Wearers set the leg length of a walking aid by loosening one ring, sliding a rod in its tube, and tightening again. Design that ring.

- Datum: the tube's end, Z up the rod.
- The tube is 12 mm aluminium with an M12 × 1 thread, 9 mm long.
- A slit nylon collet stands on its end. Its cone narrows from 10.4 mm at Z 4.5 to 8.2 mm at Z 10 and must be squeezed evenly.
- The 6 mm rod passes through and must run free of the ring.
- Thrust on the collet: about 100 N when tight. About one turn should free it.
- It is worked by hand and lies near clothing, so no sharp edges.
- Sweat and dust; no grease on the thread.
- Yearly need: 40,000, two in each product.

An ungreased thread on anodised aluminium, turned by hand, suits acetal, which slides dry and doesn't corrode. The ring is moulded with a drafted bore and then tapped M12 × 1, which saves an unscrewing core.

It is 19 mm long, with 7 mm over the tube. Above the bevelled mouth, that gives six full turns of thread, on which 100 N is under 1 MPa of shear. The tapped length runs 1.5 mm past the tube's end, so the ring can travel further down as it tightens.

Inside, the cone has the same slope as the collet, 11 degrees to the axis, so it bears along the whole of that cone. One turn back moves the ring 1 mm and opens 0.2 mm round the collet. The exit hole is 6.6 mm, 0.3 mm clear of the rod all round.

The skirt is 18 mm across for the fingers, with 3 mm of wall outside the thread. Above it the ring steps in and tapers to 11.5 mm, with a bevelled top edge.

A smooth skirt is too slippery to tighten with sweaty fingers. At a friction of 0.15, 100 N of thrust takes 0.11 N m in the thread and 0.36 N m on the cone. That 0.47 N m is 52 N round the skirt, and at 0.3 between damp skin and acetal a smooth one needs a pinch of 87 N, more than many wearers have. So the skirt has twelve rounded flutes, 0.8 mm deep. Their walls lean 30 degrees on average, which raises the 0.3 to 1.06 where the skin pushes against them. With about half the pinch there and the rest on the lands between, the mean is 0.68, and 52 N takes a pinch of 38 N, which most wearers have.

The flutes are open at the step so that they draw, and run out 1 mm above the lower face, which keeps the rim whole. They leave 2 mm of wall outside the thread, and meet the skirt at a blunt 120 degrees.

Square corners on the lower face would miss the brief too. Its outer rim has a 0.5 mm radius, at whose upper end the mould parts, and the thread's mouth has a 0.5 mm bevel, which also leads the ring onto the tube.

CAD program (CadQuery, mm):

```python
"""Collar."""

import cadquery as cq

ROD_D = 6
TUBE_D = 12
LOCK_PITCH = 1
COLLAR_D, COLLAR_SKIRT, COLLAR_L, COLLAR_TOP_D, COLLAR_LAP = 18, 11, 19, 11.5, 7
COLLAR_FLUTES, COLLAR_EDGE = 12, 0.5  # the edge is the rim's radius and the bevel of the thread's mouth
COLLET_D = 10.4
COLLET_FLANGE = 4.5
COLLET_CONE = 5.5
COLLET_TIP_D = 8.2


def turned(*profile):
    """A solid of revolution about Z from (r, z) corners."""
    return cq.Workplane("XZ").polyline(profile).close().revolve(360, (0, 0, 0), (0, 1, 0))


COLLAR_TOP, COLLAR_THREAD = COLLAR_L - COLLAR_LAP, COLLAR_LAP + 1.5 * LOCK_PITCH


def collar_core():
    """The cored hole: a bevelled mouth, a drafted bore for the tap, the cone that closes the collet, and the rod's way out."""
    mouth = TUBE_D / 2 + COLLAR_EDGE
    slope, core = (COLLET_D - COLLET_TIP_D) / 2 / COLLET_CONE, (TUBE_D - LOCK_PITCH) / 2
    cone = lambda z: (COLLET_D / 2 - slope * (z - COLLET_FLANGE), z)
    return turned((0, -COLLAR_LAP), (mouth, -COLLAR_LAP), (core + 0.09, mouth - core - 0.09 - COLLAR_LAP),
                  cone(COLLET_FLANGE - (core - COLLET_D / 2) / slope), cone(COLLAR_TOP - 1),
                  (ROD_D / 2 + 0.3, COLLAR_TOP - 1), (ROD_D / 2 + 0.3, COLLAR_TOP), (0, COLLAR_TOP))


def collar_moulding():
    """Origin on the tube's end."""
    r, step = COLLAR_D / 2, COLLAR_SKIRT - COLLAR_LAP
    outside = turned((0, -COLLAR_LAP), (r, -COLLAR_LAP), (r - 0.2, step), (r - 1.2, step + 0.9), (r - 1.7, COLLAR_TOP - 3.5),
                     (COLLAR_TOP_D / 2, COLLAR_TOP - 0.8), (COLLAR_TOP_D / 2 - 1, COLLAR_TOP), (0, COLLAR_TOP))
    flute = turned((0, -COLLAR_LAP), (1.8, 1.8 - COLLAR_LAP), (2, step + 1), (0, step + 1))  # runs out above the rim, and widens upward to draw
    flutes = (
        cq.Workplane("XY")
        .polarArray(r + 1, 180 / COLLAR_FLUTES, 360, COLLAR_FLUTES)
        .eachpoint(lambda loc: flute.val().moved(loc), True)
    )
    return outside.faces("<Z").edges().fillet(COLLAR_EDGE).cut(flutes).cut(collar_core())


thread = cq.Workplane("XY", origin=(0, 0, -COLLAR_LAP)).circle(TUBE_D / 2).extrude(COLLAR_THREAD)  # M12 x 1

result = collar_moulding().cut(thread)
```
